- Holds a lift's motor behind an upright plate, and the moving end of a cable chain.
- Datum: the upright's rear face; x rearward, y from the middle, z up from the stage's rail plane.
- Four M4 screws pass through the upright at y ±12, z 25 and 41.
- Motor: NEMA 14, hanging below z 54 with its axis at x 27. Four M3 on a 26 mm square; pilot 22 mm across and 2 mm high. Its shaft is an 8 mm lead screw standing 62 mm up.
- Only about 32 mm is free below the motor.
- Chain end bracket: under the same level, centred on x 68, M3 34 mm apart in x.
- Thrust along the screw: 66 N, 99 N at stall.
- The lift's arm comes down to z 59.5.
- 40 a year, indoors; reagent may splash.

An angle bent from 3 mm 5052 sheet joins both jobs: one leg against the upright, and one shelf 92 mm long for motor and chain. It is 40 mm wide, laser-cut, tapped and powder coated.

At stall, 99 N acts 24 mm from the leg: 2.4 N m on a section modulus of 60 mm³, or 40 MPa at the bend. That is well within 5052-H32. Around the motor's hole, the bolted motor flange stiffens the sheet.

The shelf's underside is at z 54 and its top at 57, so 2.5 mm remains under the arm. A 22.3 mm hole centres the motor's pilot.

The 62 mm screw cannot be lowered out through 32 mm of free height. A 9 mm slot from the pilot hole to one side lets it enter sideways, and the motor then rises into place. Two M3 threads behind the motor take the chain bracket.

The part in FreeCAD (millimetres):

```python
"""Lift shelf. The upright's rear face lies at x = 72 here; y and z count as in the brief."""

import math

import FreeCAD as App
import Part
from FreeCAD import Vector

CARRIAGE_V = 64
PAD_U, SIDE_HOLES_W = 12, (25, 41)
NEMA14 = 26
PILOT_D = 22
CHAIN_HOLE = 17
CHAIN_X = 140
LIFT_SCREW_X = 99
UPRIGHT_T = 8
UPRIGHT_Z = (18, 129)
SHELF_Z = 51
SHELF_T = 3
CLEAR = {3: 3.4, 4: 4.5, 5: 5.5, 6: 6.6}
UP = Vector(0, 0, 1)
REAR = Vector(1, 0, 0)
SIDES = (-1, 1)


def on(points, z):
    return [Vector(x, y, z) for x, y in points]


def grid(a, b, at=(0, 0)):
    return [(at[0] + i * a, at[1] + k * b) for i in SIDES for k in SIDES]


def drill(shape, points, d, depth, way=UP):
    """Holes from points on a face whose outward normal is way."""
    return shape.cut([Part.makeCylinder(d / 2, depth, p, way * -1) for p in points])


def block(x, y, z):
    """A block between the given bounds."""
    return Part.makeBox(x[1] - x[0], y[1] - y[0], z[1] - z[0], Vector(x[0], y[0], z[0]))


def span(half, at=0):
    return at - half, at + half


def fold(line, thick, radius, extent):
    """Sheet bent along line, which runs up and then to the rear, with that inside radius; extent runs along y."""
    (x, bottom), (_, z), (end, _) = line
    y = extent[0]
    outer = radius + thick
    cx, cz = x + thick / 2 + radius, z - thick / 2 - radius

    def bend(r, angle):
        a = math.radians(angle)
        return Vector(cx + r * math.cos(a), y, cz + r * math.sin(a))

    a, b = Vector(x - thick / 2, y, bottom), Vector(x + thick / 2, y, bottom)
    c, d = Vector(end, y, z + thick / 2), Vector(end, y, z - thick / 2)
    section = Part.Wire([
        Part.LineSegment(a, bend(outer, 180)).toShape(),
        Part.Arc(bend(outer, 180), bend(outer, 135), bend(outer, 90)).toShape(),
        Part.LineSegment(bend(outer, 90), c).toShape(),
        Part.LineSegment(c, d).toShape(),
        Part.LineSegment(d, bend(radius, 90)).toShape(),
        Part.Arc(bend(radius, 90), bend(radius, 135), bend(radius, 180)).toShape(),
        Part.LineSegment(bend(radius, 180), b).toShape(),
        Part.LineSegment(b, a).toShape(),
    ])
    return Part.Face(section).extrude(Vector(0, extent[1] - extent[0], 0))


UPRIGHT_BACK = CARRIAGE_V + UPRIGHT_T
UPRIGHT_BOLTS = [(s * PAD_U, w) for s in SIDES for w in SIDE_HOLES_W]
LIFT_MOTOR_BOLTS = grid(NEMA14 / 2, NEMA14 / 2, (LIFT_SCREW_X, 0))
SHELF = ([(UPRIGHT_BACK + 1.5, UPRIGHT_Z[0]), (UPRIGHT_BACK + 1.5, SHELF_Z + 4.5), (CHAIN_X + 24, SHELF_Z + 4.5)], SHELF_T, 3)

shelf = fold(*SHELF, span(20))
shelf = drill(shelf, [Vector(UPRIGHT_BACK + SHELF_T, y, z) for y, z in UPRIGHT_BOLTS], CLEAR[4], SHELF_T, REAR)
shelf = drill(shelf, on(LIFT_MOTOR_BOLTS, SHELF_Z + 6), CLEAR[3], SHELF_T)
shelf = drill(shelf, on([(LIFT_SCREW_X, 0)], SHELF_Z + 6), PILOT_D + 0.3, SHELF_T)  # NEMA 14 pilot
shelf = shelf.cut(block(span(4.5, LIFT_SCREW_X), (-20, 0), (SHELF_Z, SHELF_Z + 6)))  # the lead screw's way in
shelf = drill(shelf, on([(CHAIN_X + s * CHAIN_HOLE, 0) for s in SIDES], SHELF_Z + 6), 3, SHELF_T)

result = shelf
Part.show(result)
```
